This part closes the oil-filled gear room of a robot's shoulder and carries the fast input shaft's outer bearing. Heights are from the arm's outer seat, positive outward.
- Arm: 90 mm bore, 112 mm spot face, twelve M5 clamping screws on a 100 mm circle
- Gear ring's face at −7.5, to be sealed inside the 90 mm bore
- Gear hub, 31.4 mm across, turns up to −1.3
- Bearing 15 x 28 x 7, outer face at +10; it must take about 270 N of thrust
- Shaft seal 18 x 24 x 3, on the bearing's inner side
- Belt pulley: rim from +13.2 outward, 19.6 mm boss from +10
- Shaft speed 5250 rpm; parts run up to 45 K above the room
- Oil is filled and levelled from outside
- 400 needed a year

Bearing, seal and pilot must share one axis at 5250 rpm, so the cover is turned from 7075 bar.

A 4 mm flange, 110 mm across, lies on the arm under the twelve screws. Below it an 89.97 mm spigot fits the bore and ends in a step that holds an O-ring on the gear ring's face. The spigot is hollowed to 82 mm, which gives the turning hub its room.

The bearing sits in a 36 mm boss that ends at +12.7, half a millimetre short of the pulley's rim. Its seat is 0.015 mm tight. Aluminium outgrows steel by 28 x 12 x 10⁻⁶ x 45 = 0.015 mm, so the grip lasts to the stated temperature. Thrust goes into a shoulder one way and a retaining ring's groove the other. Two M5 holes on a 74 mm circle serve for filling and level.

The model, in build123d:

```python
"""Shoulder input cover. The arm's outer seat, the brief's zero, lies at z = 75 here; outward is +z."""

from collections import namedtuple
from functools import cache
from build123d import *

SHOULDER_RANGE = (-65, 145)
LEAD = 0.5
SLIP = 0.03
FLOAT = 0.3
CLEAR = {2: 2.4, 3: 3.4, 4: 4.5, 5: 5.5, 6: 6.6, 8: 9, 10: 11}
BORE_RING = {24: (25.2, 1.2, 2.2), 28: (29.4, 1.2, 2.4)}  # spiral rings without lugs for the grooves of DIN 472, by bore: groove, thickness, width
GROOVE_PLAY = 0.1
Bearing = namedtuple("Bearing", "bore od width")
Cup = namedtuple("Cup", "name od width pcd screws screw length teeth_d boss boss_t bore boss_pcd boss_screws boss_screw proud hub shaft grams")
CUP_32 = Cup("strain wave reducer, high-torque cup component set 32, 100 to 1, 178 N m, 433 peak, 7000 rpm in oil", 110, 14, 100, 12, 5, 44, 81.28, 52, 6.8, 26, 40, 8, 8, 6.2, 31.4, 14, (445, 178, 267))
GREASE_PLUG, SQUEEZE = 5, 0.75  # short M5 screws with thread sealant close each gear's inlet and outlet; an O-ring's room, in cords
Seal = namedtuple("Seal", "bore seat od depth gap land track")
SHOULDER_SEAL = Seal(118, 122, 126, 3, 6.5, 115, 127)
TRACK_T = 0.5
Joint = namedtuple("Joint", "cup seal barrel_d barrel roller roller_y case_d ring_pcd ring_screw lip cover_pilot o_ring main input_seal nose dowel dowel_r spline_screw_l pin_l "
                            "support pilot trunnion_pcd trunnion_screw way dog_r sweep")
SHOULDER_JOINT = Joint(CUP_32, SHOULDER_SEAL, 131, 61, Bearing(70, 100, 13), 12, 116, 109, 4, Bearing(78, 90, 5), 90, (87, 1.5), Bearing(15, 28, 7), Bearing(18, 24, 3), Bearing(10, 19, 5), 5, 28, 35, 30,
                       Bearing(60, 78, 10), 76, 88, 5, 50, 50, (-SHOULDER_RANGE[1], -SHOULDER_RANGE[0]))
SPOT_Y = 75
COVER_T = 4
MAIN_Y = 85
COVER_END = 87.7
INPUT_FIT = 0.015  # interference of the input bearings in their covers: it lasts to 45 K above the room
UP = Location()


def section(profile):
    """Half section of a round piece, through (diameter, station) or (diameter, station, chamfer)."""
    corners, points = [Vector(p[0] / 2, p[1]) for p in profile], []
    for k, corner in enumerate(corners):
        cut = profile[k][2] if len(profile[k]) > 2 else 0
        points += [corner + (other - corner).normalized() * cut for other in (corners[k - 1], corners[(k + 1) % len(corners)])] if cut else [corner]
    with BuildSketch(Plane.XZ) as sketch:
        with BuildLine():
            Polyline(*points, close=True)
        make_face()
    return sketch.sketch


def turned(profile):
    with BuildPart() as part:
        revolve(section(profile), Axis.Z)
    return part.part


def tube(bore, od, low, high, edge=0):
    return turned([(bore, low, edge * bool(bore)), (od, low, edge), (od, high, edge), (bore, high, edge * bool(bore))])


def circle_of(pcd, count, z, start=0, way=UP):
    return [Rot(0, 0, start + 360 * k / count) * Pos(pcd / 2, 0, z) * way for k in range(count)]


def cut(tool, places):
    with Locations(*places):
        add(tool, mode=Mode.SUBTRACT)


def drill(places, d, depth):
    cut(tube(0, d, -depth, 0), places)


def ring_room(ring):
    """Diameter and depth of the rebate for an O-ring that is squeezed between two flat faces."""
    return ring[0] + 2 * ring[1] + 0.2, SQUEEZE * ring[1]


def face_y(j):
    return j.barrel + j.seal.gap + TRACK_T


def cover_groove(j):
    """For the ring that keeps the input bearing against the cover's shoulder: diameter, from, to."""
    groove, t, _ = BORE_RING[j.main.od]
    return groove, MAIN_Y, MAIN_Y + t + GROOVE_PLAY


def spline_screws(j, y=SPOT_Y + COVER_T):
    return circle_of(j.cup.pcd, j.cup.screws, y)


def cover_spigot(pilot, ring, face):
    """It holds the outer O-ring on the spline's face."""
    lip, level = pilot - 2.6 * ring[1], face + ring_room(ring)[1]
    return [(lip, face + FLOAT), (lip, level), (pilot - SLIP, level, 0.3)]


def grease_ports(pilot, y):
    return circle_of(pilot - 16, 2, y)


@cache
def make_input_cover(j):
    face, top, recess = face_y(j) - TRACK_T, SPOT_Y + COVER_T, j.cover_pilot - 8
    seat, shoulder = j.main.od - INPUT_FIT, MAIN_Y - j.main.width
    with BuildPart() as cover:
        revolve(section([(recess, face + FLOAT), *cover_spigot(j.cover_pilot, j.o_ring, face), (j.cover_pilot - SLIP, SPOT_Y), (j.cup.od, SPOT_Y), (j.cup.od, top, LEAD), (j.main.od + 8, top),
                         (j.main.od + 8, COVER_END, LEAD), (seat, COVER_END, 0.3), (seat, shoulder), (j.input_seal.od, shoulder), (j.input_seal.od, SPOT_Y, 0.3), (recess, SPOT_Y)]), Axis.Z)
        cut(tube(0, *cover_groove(j)), [UP])
        drill(spline_screws(j), CLEAR[j.cup.screw], COVER_T)
        drill(grease_ports(j.cover_pilot, top), GREASE_PLUG, COVER_T)
    return cover.part


result = make_input_cover(SHOULDER_JOINT)
```
